Two ball bearings of a drone's motor sit against both ends of an 11 mm long shoulder in a 6061 aluminium base, and this part stands between their inner rings, so that a screw can clamp the rings on the shaft without loading the balls. Measured from the lower bearing's upper face, the shoulder runs from 0 to 11 mm with a 14 mm bore; the inner rings are 8 mm inside and 10.6 mm outside, and the shaft, 7.994 mm with a 0.4 mm chamfer, is pushed in from below only after both bearings and this part are in place. It turns with the shaft at up to 4,640 rpm while the base stands still; 8,000 are made a year.

Only the length is critical: it must equal the shoulder's 11 mm within 0.02, or the screw's pull goes through the balls. The part is turned from 6061 bar and faced to length. Being of the base's alloy, it grows with it when the motor warms up.

The ends are 10.4 mm across, so they touch the inner rings and stay clear of everything that stands still. The bore is 8.1 mm.

Until the shaft arrives nothing holds the spacer in line. A collar of 13.7 mm in the middle therefore rests in the 14 mm bore and lets it sag by 0.15 mm at most. The 0.3 mm lead-in of its bore and the shaft's chamfer take that up. Once on the shaft, the collar runs free. The part is the same both ways round.

CAD program (CadQuery, mm):

```python
"""Bearing spacer. As long as the base's shoulder, so that the shaft's screw clamps both inner rings and not the balls; its collar centres it for the shaft"""

import cadquery as cq

POD_FLOOR = -24
BEARING_W = 5
TUBE_TIP = -45
BEARING_ZS = (POD_FLOOR - BEARING_W, TUBE_TIP)
LEAD_IN = 0.3
SPACER_BORE, SPACER_D, SPACER_COLLAR, SPACER_LENGTH = 8.1, 10.4, 13.7, BEARING_ZS[0] - TUBE_TIP - BEARING_W  # this length and the base's shoulder are held to 0.02
SPACER_PROFILE = [(SPACER_BORE / 2 + LEAD_IN, 0), (SPACER_D / 2, 0), (SPACER_D / 2, 2), (SPACER_COLLAR / 2, 4), (SPACER_COLLAR / 2, SPACER_LENGTH - 4), (SPACER_D / 2, SPACER_LENGTH - 2), (SPACER_D / 2, SPACER_LENGTH),
                  (SPACER_BORE / 2 + LEAD_IN, SPACER_LENGTH), (SPACER_BORE / 2, SPACER_LENGTH - LEAD_IN), (SPACER_BORE / 2, LEAD_IN)]

spacer = cq.Workplane("XZ").polyline(SPACER_PROFILE).close().revolve(360, (0, 0), (0, 1))

result = spacer
```
